A single driven wheel pushes a small laboratory robot over a smooth, dry table. This is its tread.
- Fits a plain plastic hub, 7.8 mm across and 3.2 mm wide, with a 0.3 mm chamfer on one edge.
- Must come off by hand for replacement, yet not creep round the hub under 0.23 mN m.
- The wheel carries 0.05 N and has to push at least 0.015 N without slipping.
- Fitted, it should measure at least 10 mm across, to lift the robot's underside off the table. It turns inside a 12 mm round recess, in which it may sit 0.2 mm off centre, and must not rub.
- 40 a year, plus spares.

Pushing 0.015 N under a load of 0.05 N takes a friction of 0.3. Natural rubber gives about 0.8 on a clean table, so there is plenty in hand.

A plain ring is enough, so I saw it from extruded tube and need no mould. The tube is 10.5 mm outside and 7.5 mm inside. On the 7.8 mm hub the bore stretches by 4 %, which holds the tyre without glue and still lets fingers pull it off.

Stretching brings the outside to about 10.7 mm. In the 12 mm recess that leaves some 0.6 mm all round, or 0.4 mm with the wheel off centre. The length is 3.2 mm, the full width of the hub.

CAD program (CadQuery, mm):

```python
"""Tyre. Held by its stretch alone, so that it can be changed. Drawn as cut; on the hub it is 0.25 larger"""

import cadquery as cq

TYRE_D, TYRE_W = 10.5, 3.2
TYRE_STRETCH = 0.3  # on the diameter
HUB_D = 7.8

result = (
    cq.Workplane("XY")
    .circle(TYRE_D / 2)
    .circle((HUB_D - TYRE_STRETCH) / 2)
    .extrude(TYRE_W)
)
```
